At each shoulder of a toy horse something must keep the swinging leg on its post, and the same piece must take one shaft of a cart from another set. The post ends in a six-sided peg, 3 mm long and 3.14 mm across its corners, meant for a 3 mm hole. The peg's shoulder is chamfered down to 3.3 mm across. The leg's outer plate has a 3.8 mm bore and sits 0.15 mm below the peg's shoulder; it must stay free to rock. The cart's shafts end in 2.5 mm pegs, 5 mm long, pushed in from outside by hand and pulled out again. A child presses the piece on without tools. There are two per horse, so 200,000 a year.

Both jobs lie on one axis, so a plain tube does them: a moulded ABS sleeve 9 mm long, cored from both ends.

The foot is 5.2 mm across. It overlaps the leg's 3.8 mm bore by 0.7 mm all round. The lead-in opens the hole to 3.3 mm, as wide as the peg's shoulder, so the foot finds next to no seat there: the peg's end stops the sleeve, on the step at the bottom of the lower hole. Peg and hole are both 3 mm long, so the leg keeps its 0.15 mm of play. The lower hole is 3 mm across and 3 mm deep, with a lead-in. The peg's corners crush in it, and the wall of about 1.1 mm is thick enough to take that.

From the outer end a second hole runs 6 mm deep and narrows from 2.5 to 2.3 mm. The draft helps the core out of the mould, and it also tightens the hole on the cart's peg as that goes in. At 5 mm deep the hole is 0.17 mm under the peg, so how far a hand can push it, and whether it still pulls out without drawing the sleeve off the post, is to be tested.

The outside tapers by 1 degree, and the outer rim is rounded by 0.4 mm for small fingers.

CAD program (build123d, mm):

```python
"""Sleeve."""

import math
from build123d import *

DRAFT = 1
STAND_HOLE = 2.5
SLEEVE_D, SLEEVE_LENGTH = 5, 9
SLEEVE_HOLE, SLEEVE_PEG = 3, 3


def xy(point):
    return (point.real, point.imag) if isinstance(point, complex) else tuple(point)


def turned(at, *steps):
    """A round feature along z through (diameter, z) steps."""
    outline = [(0, 0, steps[0][1]), *((d / 2, 0, z) for d, z in steps), (0, 0, steps[-1][1])]
    return Solid.revolve(Face(Wire.make_polygon(outline)), 360, Axis.Z).moved(Pos(*xy(at)))


def mouth(d, z0, z1, lead=0.15):
    """Steps of a hole that opens at z0 with a lead-in."""
    return (d + 2 * lead, z0), (d, z0 + math.copysign(lead, z1 - z0)), (d, z1)


def cone(d, z0, z1, draft=DRAFT):
    """Steps of a drafted round, d across at z0, that narrows toward z1."""
    return (d, z0), (d - 2 * abs(z1 - z0) * math.tan(math.radians(draft)), z1)


def cut(*tools):
    add(list(tools), mode=Mode.SUBTRACT)


def sleeve_seat():
    return turned((0, 0), *mouth(SLEEVE_HOLE, 0, SLEEVE_PEG))


with BuildPart() as sleeve:
    add(turned((0, 0), *cone(SLEEVE_D + 0.2, 0, SLEEVE_LENGTH)))
    fillet(sleeve.edges().sort_by(Axis.Z)[-1], 0.4)
    cut(sleeve_seat(), turned((0, 0), *cone(STAND_HOLE, SLEEVE_LENGTH, SLEEVE_PEG)))

result = sleeve.part
```
